Half of a cabinet's back: it closes the rear and, screwed tight, stops the frame racking sideways. Two make a back, so that's 2,000 a year, and one part number for left and right would help.

From the cabinet's centre line and mid-height, the fixings are:

- a centre upright, with 2.7 mm pilots 8 mm out, at ±250 and ±750 mm;
- a stile, with 3.2 mm pilots 442.5 mm out, at the same heights;
- two rails, with 3.2 mm pilots at ±817.5 mm, 45, 213 and 237 mm out. On the upper rail, the screws at 213 and 237 mm also hold a wall bracket, whose 3 mm plate lies on the panel.

The rails run from 797.5 to 837.5 mm up and down. The panel must stay within them and within 495 mm of the centre line. The two halves must not touch. The frame can be 1.5 mm out of place, while the upright is fitted to the panels first. Owners handle the long edges. Keep it light.

Screwed all round, a thin sheet is stiff in its own plane, so 0.6 mm DC01 will do. It measures 455 × 1663 mm, starts 0.5 mm from the centre line and laps each rail by 34 mm.

Raw 0.6 mm edges cut hands and ripple, so both long edges are hemmed to the rear. The hem is 3.6 mm long and stays clear of the screw heads on the upright.

There are two sizes of hole. The four on the upright are 4 mm, for ST3.5 screws, because that joint should be close. The ten on stile and rails are 7.5 mm for ST4.2 screws, which gives 1.65 mm each way for the frame's error. Wide wafer heads cover them, or the bracket's plate where there is one.

All the holes are alike above and below mid-height, so turning the panel end for end makes the other half. It is laser cut, hemmed and powder coated grey.

The part in FreeCAD (millimetres):

```python
"""Back half, lying on its front face: y runs along the cabinet's height and z to the rear.

Its origin lies on the cabinet's centre line, at mid-height.
"""

import FreeCAD as App
import Part
from FreeCAD import Vector

BOTH = (-1, 1)
WIDTH = 1000
HEIGHT = 1860
TOP_H = 15
OVERHANG = 5
POST_W = 35
RAIL = 40
STILE = 35
LEG_H = 170
PANEL = 0.6
HEM = 6
X_OUT = WIDTH / 2 - OVERHANG
X_IN = X_OUT - POST_W
X_STILE = X_IN - STILE / 2
Z_TOP = HEIGHT - TOP_H
Z_SILL = LEG_H + RAIL
Z_HEAD = Z_TOP - RAIL
OPENING = Z_HEAD - Z_SILL
PAN_CLEAR = 4
WAFER_LOOSE = 7.5
BACK_W, BACK_H, BACK_GAP, BACK_SEAM = 455, 1663, 1, 8  # a half; gap between the halves; screw line on the upright
ANCHOR_X = 225
BRACKET_HOLES = 24
BACK_ROWS, BACK_COLUMNS = (-750, -250, 250, 750), (45, ANCHOR_X - BRACKET_HOLES / 2, ANCHOR_X + BRACKET_HOLES / 2)

x = (BACK_GAP + BACK_W) / 2


def slot(length, thickness):
    """Round-edged plate over the full height, centred in the hemmed thickness."""
    r = thickness / 2
    x0, x1 = x - length / 2 + r, x + length / 2 - r
    y, z = -BACK_H / 2, 1.5 * PANEL
    a, b = Vector(x0, y, z - r), Vector(x1, y, z - r)
    c, d = Vector(x1, y, z + r), Vector(x0, y, z + r)
    wire = Part.Wire([
        Part.LineSegment(a, b).toShape(),
        Part.Arc(b, Vector(x1 + r, y, z), c).toShape(),
        Part.LineSegment(c, d).toShape(),
        Part.Arc(d, Vector(x0 - r, y, z), a).toShape(),
    ])
    return Part.Face(wire).extrude(Vector(0, BACK_H, 0))


def holes(diameter, points):
    return [Part.makeCylinder(diameter / 2, 3 * PANEL, Vector(px, py, 0)) for px, py in points]


# both long edges are hemmed to the rear
fold = slot(BACK_W - 2 * PANEL, PANEL)
opening_w = BACK_W - 2 * HEM * PANEL
opening = Part.makeBox(opening_w, BACK_H, 2 * PANEL, Vector(x - opening_w / 2, -BACK_H / 2, 1.5 * PANEL))
result = slot(BACK_W, 3 * PANEL).cut(fold).cut(opening)
result = result.cut(
    holes(PAN_CLEAR, [(BACK_SEAM, z) for z in BACK_ROWS])
    + holes(
        WAFER_LOOSE,
        [(X_STILE, z) for z in BACK_ROWS] + [(x, u * (OPENING + RAIL) / 2) for u in BOTH for x in BACK_COLUMNS],
    )
)
Part.show(result)
```
